Rear housing of a 45 mm wide module that hangs on three switchboard bars. Datum: x from the middle, y rearward from the front, z up from the lower end (mm).
- Bars up to 30 wide and 10 thick: top edges z 168, 108, 48; front faces y 23.
- A clip-on jaw on each hook's finger fills the gap behind the bar, down to 10 below its top edge: 2 thick for 10 mm bars, 7 for 5 mm bars.
- One live contact per bar, 7 wide, at x -8.8, 0, 8.8, with a 3.2 guide hole 26.4 below the bar's top edge. A 4.8 lead runs up from each.
- Each bar is pressed rearward with up to 105 N, 5 below its top edge.
- Front cover (the code's carrier): floor y 6.5 to 8.5, with slots 11.4 high from x ±10.3 outward; left z 31, 81, 131; right z 10, 81, 131, 160. Its head plate has an arm 11 wide that clips behind a ledge at x -19.2, y 12.5, z 182.
- Rocker 3.8 thick at x 18 on a 6.3 pin at y 27, z 178.5; its spring (3.0 inside) seats at y 38.5, z 194.
- Release button 4.2 × 6.6, centred at z 194.
- Links 2.8 thick enter both sides from behind at z 17 and 117.
- Air to 55 °C; 40,000 a year.

The bars must be hooked from above, and the phases kept apart. I mould it in PA6-GF30 V0, which stays stiff under a lasting spring load and is flame-retardant.

Three lanes open to the front, and the ducts for rocker and links open to the rear, so two mould halves form most of it. Slides do the sides and the top.

Each hook stands behind its contact. Its finger is 7 mm wide and 3 mm thick, with a rib that makes it 6.3 mm deep: 105 N × 5 mm over 21 mm³ is 25 MPa. The stem rests on the bar's top edge and is cored to 1.5 mm side walls.

Seven snap arms reach from the rear wall through the cover's slots. They are 14.2 mm long and taper from 1.7 mm to half that, so a 0.8 mm barb strains them about 0.6%. Pins of 2.8 mm guide the contacts, and a 2.6 mm peg centres the rocker's spring.

The model, in CadQuery:

```python
"""Base. Rear moulding: three conductor lanes open to the front, two ducts open to the rear, head, hooks and sole."""

import cadquery as cq
from math import radians, tan

HALF, HEIGHT, DEPTH = 22.5, 200, 50
WALL, DRAFT, PLAY = 2, 0.5, 0.2
SIDES = (-1, 1)
BAR_PITCH, BAR_TOP, BAR_FACE = 60, 168, 23
LANE_PITCH, LANE = 8.8, 7.6
POLES = [((n - 1) * LANE_PITCH, BAR_TOP - n * BAR_PITCH) for n in range(3)]  # lane and top edge of the bar
SHOULDER, SEAT, BACK = 6.5, 8.5, 22.5  # y of its front edge, of the carrier's seat and of its back
FLOOR, INSIDE = BACK - WALL, HALF - WALL
HEAD_Y, HEAD_Z, ROOF = 40, 169, 197.5
CHIN_X, CHIN_Z = 20.3, 173  # bevel under the head's front corners
TROUGH = 14.4
LANES = [(-LANE / 2, LANE / 2), *[(s * (LANE_PITCH - LANE / 2), s * TROUGH) for s in SIDES]]
DUCT_X, DUCT_Y = 15.6, 10  # side ducts, open to the rear
TUNNEL = (190.3, 197.6)  # z of the button's window
VENTS = [*[((s * 6, s * 14), (13, 21)) for s in SIDES], *[((s * 8.3, s * 10.1), (20, 34.5)) for s in SIDES],
         ((-4, 4), (13, 19)), ((16.7, 18.5), (4, 29)), ((-4, 4), (47.5, 51))]  # x and y of the openings in the top
LABEL_WIDE, LABEL_Y, LABEL_DEEP, LABEL_RAMP = 8.8, (12.6, 43), 1.2, 4
SOLE_HIGH, SOLE_TIP, SOLE_RIB, SOLE_PITCH = 5, 3.8, 1.6, 8.5  # the ribbed bottom wall
TICK_PITCH, TICKS, TICK_Y, TICK_Z, MARK_Z = 6.25, 30, 9.5, 10, 128.5
SNAP_Z, SNAP_PITCH = 31, 50
SNAP_LOW, SNAP_HIGH = 10, 160  # right arms below the third contact and beside the first
SNAPS = [(-1, SNAP_Z), (1, SNAP_LOW), (1, SNAP_HIGH), *[(s, SNAP_Z + n * SNAP_PITCH) for s in SIDES for n in (1, 2)]]
SNAP_X, SNAP_THICK, SNAP_WIDE, SNAP_NOSE, BARB = 10.3, 1.7, 11, 2.5, 0.8
CLIP_X, CLIP_Y, CLIP_Z = -19.2, 12.5, 182  # the arm that holds the head plate, and its ledge in the left duct
LINKS, LINK_SLOT, LINK_Y = (17, 117), 3, 14  # side slots for the connectors
LINK_CATCH = 12.7
HOOK_WIDE, HOOK_Y, HOOK_Z, HOOK_R = 7, (35, 38), (-8.5, 11.5), 0.8  # z from the bar's top edge
SPINE, SPINE_Y = 2.5, 41.3  # rib behind the hook's finger
ROW_Z = (0.5, 165.5)
ROW_NECK = 16.8
COLUMN_X = -15.1
FOOT_Z = (-10, 13.5)
LATCH_X = (DUCT_X + INSIDE) / 2
PIVOT_Y, PIVOT_Z, PIVOT_D = 27, 178.5, 6.5
SPRING_Y = (25, HEAD_Y - 1.5)
SPRING_Z = 194
PEG_D = 2.6
PEG_LONG = 4.5
CHEEK_X = 14
SHELF = 14
CONTACT_DROP = 5
CONTACT_LIFT = 1
WINDOW, GUIDE_Z, GUIDE_D, GUIDE_LONG = (-16.8, 8), -21.4, 3.2, 3.5
CROWN = BAR_FACE + CONTACT_LIFT
GRIP_X = ROW_NECK + PLAY
RIB = 1.5


def about(middle, size):
    return middle - size / 2, middle + size / 2


def drafted(x, y, z, pull="y", at=None):
    """Drafted pad over three spans. It narrows along its `pull` span, and is true to size at its start or `at`."""
    (start, end), across = (y, z) if pull == "y" else (z, y)
    way = 1 if end > start else -1
    grow = 0 if at is None else 2 * way * (at - start) * tan(radians(DRAFT))
    middle_x, middle = sum(x) / 2, sum(across) / 2
    if pull == "y":
        plane = cq.Plane((middle_x, start, middle), (1, 0, 0), (0, way, 0))
    else:
        plane = cq.Plane((middle_x, middle, start), (1, 0, 0), (0, 0, way))
    return (
        cq.Workplane(plane)
        .rect(abs(x[1] - x[0]) + grow, abs(across[1] - across[0]) + grow)
        .extrude(abs(end - start), taper=DRAFT)
    )


def prism(workplane, corners, amount):
    """A polygon, extruded both ways along its plane's normal."""
    return workplane.polyline(corners).close().extrude(amount, both=True)


def snap_arm(x, s, z, root, catch):
    """Tapered arm along y, with its face at x and its back toward `s`; its square barb begins at `catch`."""
    way = 1 if catch > root else -1
    nose, tip = x - s * BARB, catch + way * SNAP_NOSE
    arm = prism(cq.Workplane("XY", origin=(0, 0, z)),
                [(x, root), (x, catch), (nose, catch), (nose, catch + way * 0.4), (x, tip),
                 (x + s * SNAP_THICK / 2, tip), (x + s * SNAP_THICK, root)], SNAP_WIDE)
    return arm.intersect(drafted(about(x, LANE), (root, tip), about(z, SNAP_WIDE)))


def throat(x, top):
    """Room for the bar in a hook, rounded at the finger's root, and the contact's window."""
    return (
        drafted(about(x, LANE), (SEAT, HOOK_Y[0]),
                (top + FOOT_Z[0], top + (HOOK_Y[0] - SEAT) * tan(radians(DRAFT))))
        .faces(">Y").edges(">Z").fillet(HOOK_R)
        .union(drafted(about(x, LANE), (SEAT, CROWN), [top - CONTACT_DROP + z for z in WINDOW]))
    )


def base_front_cores():
    """The button's tunnel, the hooks' throats and the connectors' catches."""
    return [drafted((DUCT_X, INSIDE), (0, SPRING_Y[1]), TUNNEL), *[throat(x, top) for x, top in POLES],
            *[drafted((s * (TROUGH - 1), s * (DUCT_X + 0.4)), (SEAT, LINK_CATCH), about(z, LINK_SLOT + 1))
              for s in SIDES for z in LINKS]]


def base_rear_cores():
    """Windows behind the barbs of the snap arms, and for the head plate's arm."""
    catch = SHOULDER - PLAY
    return [*[drafted((s * (SNAP_X - 2.5), s * SNAP_X), (BACK, catch), about(z, SNAP_WIDE), at=catch) for s, z in SNAPS],
            drafted((CLIP_X - 0.1, CLIP_X + 3), (BACK, SHOULDER), about(CLIP_Z, SNAP_WIDE + 1), at=CLIP_Y)]


def base_vents():
    return [drafted(x, y, (HEIGHT, ROOF - 0.5), "z") for x, y in VENTS]


row_end = ROW_Z[1] + PLAY
base = prism(cq.Workplane("YZ"),
             [(SHOULDER, 0), (DEPTH, 0.4), (DEPTH, SOLE_TIP - 1), (DEPTH - 1, SOLE_TIP), (BACK, SOLE_HIGH),
              (BACK, HEAD_Z), (DEPTH, HEAD_Z + 0.3), (DEPTH, HEIGHT), (0, HEIGHT), (0, row_end + 0.1),
              (SHOULDER, row_end)], HALF)

# Hollow head, ribbed sole and ducts
base = base.cut(drafted(about(0, 3 * HALF), (DEPTH, HEAD_Y), (BAR_TOP, ROOF), at=BACK))
base = base.cut(drafted((-INSIDE, CHEEK_X), (DEPTH, BACK), (BAR_TOP, ROOF), at=BACK))
for n in range(-2, 3):
    left, right = about(n * SOLE_PITCH, SOLE_PITCH - SOLE_RIB)
    span = (-INSIDE if n == -2 else left, INSIDE if n == 2 else right)
    base = base.cut(drafted(span, (DEPTH, BACK), (WALL, SOLE_HIGH + 1), at=BACK))
base = base.cut(drafted((-INSIDE, -DUCT_X), (BACK, DUCT_Y), (WALL, ROOF), at=BACK))
for outer, y, z in [(INSIDE, DUCT_Y, (WALL, CHIN_Z + 3)), (INSIDE, WALL, (CHIN_Z + WALL, TUNNEL[0] - WALL)),
                    (INSIDE, SHELF, (PIVOT_Z, TUNNEL[0] + 0.4)), (CHIN_X - 1.3, WALL, (row_end + WALL, PIVOT_Z))]:
    base = base.cut(drafted((DUCT_X, outer), (HEAD_Y, y), z, at=BACK))

# Seat for the carrier
base = base.cut(drafted((-CHIN_X - PLAY, TROUGH), (0, SHOULDER), (ROW_Z[1], ROOF), at=SEAT))
base = base.cut(drafted((-TROUGH, TROUGH), (0, SEAT), (ROW_Z[1], ROOF), at=SEAT))
base = base.cut(drafted((-GRIP_X, GRIP_X), (SHOULDER, SEAT), (-1, row_end)))
base = base.cut(drafted((-HALF - 1, COLUMN_X + PLAY), (0, WALL), (ROW_Z[1], HEIGHT + 1)))

# Lanes, and hollow hooks whose stems rest on the bars
for x in LANES:
    base = base.cut(drafted(x, (SEAT, FLOOR), (WALL, ROOF)))
for x, top in POLES:
    tip, high = (top + z for z in HOOK_Z)
    hollow = about(x, HOOK_WIDE - 2 * RIB)
    base = base.union(drafted(about(x, HOOK_WIDE), (BACK, HOOK_Y[1]), (tip, high), at=HOOK_Y[0]))
    base = base.union(drafted(about(x, SPINE), (HOOK_Y[1], SPINE_Y), (tip, top + SPINE)))
    base = base.cut(prism(cq.Workplane("YZ", origin=(x, 0, 0)),
                          [(HOOK_Y[1] - 2, tip - 1), (HOOK_Y[1] + 4, tip - 1), (HOOK_Y[1] + 4, tip + 5)], HOOK_WIDE))
    base = base.cut(drafted(hollow, (HOOK_Y[1], BACK), (top + 2 * SPINE, high - WALL)))
    base = base.cut(drafted(hollow, (HOOK_Y[1], CROWN + SPINE), (top + SPINE, high - WALL)))
# bridges the latch pin's bore
base = base.union(drafted(about(POLES[0][0], SPINE), (BACK, HOOK_Y[0]), (PIVOT_Z, PIVOT_Z + PIVOT_D)))
for core in base_front_cores():
    base = base.cut(core)
guide_pins = (
    cq.Workplane("XZ", origin=(0, FLOOR, 0))  # contact guide pins
    .pushPoints([(x, top - CONTACT_DROP + GUIDE_Z) for x, top in POLES])
    .circle(GUIDE_D / 2 - PLAY)
    .extrude(GUIDE_LONG, taper=DRAFT)
)
spring_peg = (
    cq.Workplane("XZ", origin=(0, SPRING_Y[1], 0))
    .moveTo(LATCH_X, SPRING_Z)
    .circle(PEG_D / 2)
    .extrude(PEG_LONG, taper=3)
)
base = base.union(guide_pins).union(spring_peg)

# Snap arms that come through the carrier's floor, and the ledge for the head plate's arm
for s, z in SNAPS:
    base = base.union(snap_arm(s * SNAP_X, s, z, FLOOR, SHOULDER - PLAY))
base = base.union(drafted((-INSIDE - 0.5, CLIP_X), (DUCT_Y, CLIP_Y), about(CLIP_Z, SNAP_WIDE)))
for core in base_rear_cores():
    base = base.cut(core)

# Sides: chin, connector slots, and the scale for setting the device rails on the front cover
for s in SIDES:
    side = cq.Workplane("YZ", origin=(s * HALF, 0, 0))
    base = base.cut(prism(side, [(0, CHIN_Z), (0, ROW_Z[1]), (SHOULDER, ROW_Z[1]), (SHOULDER, CHIN_Z - SHOULDER)],
                          HALF - CHIN_X))
    for z in LINKS:
        low, high = about(z, LINK_SLOT)
        side = cq.Workplane("YZ", origin=(s * HALF, 0, 0))
        base = base.cut(prism(side, [(LINK_Y, low), (BACK, low), (BACK, high + 2.5), (BACK - 2.5, high), (LINK_Y, high)],
                              WALL + 1))
    ticks = (
        cq.Workplane("XY")
        .pushPoints([(s * HALF, TICK_Y, TICK_Z + n * TICK_PITCH) for n in range(TICKS)])
        .box(0.3, 3, 0.4)
    )
    mark = cq.Workplane("XY", origin=(s * INSIDE, SHOULDER, MARK_Z)).box(8, 0.6, 0.6)
    base = base.cut(ticks).cut(mark)

# bore for the latch pin
base = base.cut(cq.Workplane("YZ").moveTo(PIVOT_Y, PIVOT_Z).circle(PIVOT_D / 2).extrude(HALF, both=True))

# Top: vents, slits, label recess and rear notch
for vent in base_vents():
    base = base.cut(vent)
(start, end), sunk = LABEL_Y, HEIGHT - LABEL_DEEP
base = base.cut(prism(cq.Workplane("YZ"), [(start, HEIGHT), (start, sunk), (end - LABEL_RAMP, sunk), (end, HEIGHT)],
                      LABEL_WIDE / 2))

result = base
```
